A gym seat's plywood board is carried on a sliding post of 50 mm square tube, and this part joins the two. The post is welded centrally below it and chrome-plated with it. The board has M8 threaded inserts at ±42.5 mm across and ±57.5 mm fore and aft of the post's axis; screws enter from below. The seat pad reaches 115 mm behind that axis and 175 mm in front, and is at least 200 mm wide over the area near the post. A sitter may put 1500 N on the rear edge. Sweat and cleaning fluid reach the underside. One per machine makes 300 a year.

A sitter on the rear edge makes the board pry against the plate. With the plate's edge 75 mm behind the axis, the front screws pull 1500 × 40/132.5 = 453 N, and the rear edge carries 1953 N. That acts 50 mm behind the post's face: 98 N m, or about 136 MPa across a 120 × 6 mm section. S235 takes it. A 4 mm plate would see about 305 MPa and bend.

The plate is 120 × 150 mm, longer fore and aft because the pad overhangs most in that direction. It leaves 17.5 mm from each hole centre to the edges and stays hidden under the pad.

The 9 mm holes lie diagonally off the post's corners, so a spanner and the weld bead both have room. Laser cutting makes the outline and holes in one pass. Chrome goes on after welding, as on the post.

The model, in FreeCAD:

```python
"""Seat plate."""

import FreeCAD as App
import Part
from FreeCAD import Vector

TUBE_R = 5
PLATE_T = 6
M8_HOLE = 9
SEAT_PLATE, SEAT_BOLTS = (120, 150), (85, 115)


width, length = SEAT_PLATE
plate = Part.makeBox(width, length, PLATE_T, Vector(-width / 2, -length / 2, 0))
corners = [
    e for e in plate.Edges
    if abs(e.Vertexes[0].Z - e.Vertexes[1].Z) > PLATE_T / 2
]
plate = plate.makeFillet(TUBE_R, corners)

holes = [
    Part.makeCylinder(M8_HOLE / 2, PLATE_T + 2, Vector(x, y, -1))
    for x in (-SEAT_BOLTS[0] / 2, SEAT_BOLTS[0] / 2)
    for y in (-SEAT_BOLTS[1] / 2, SEAT_BOLTS[1] / 2)
]

result = plate.cut(holes)
Part.show(result)
```
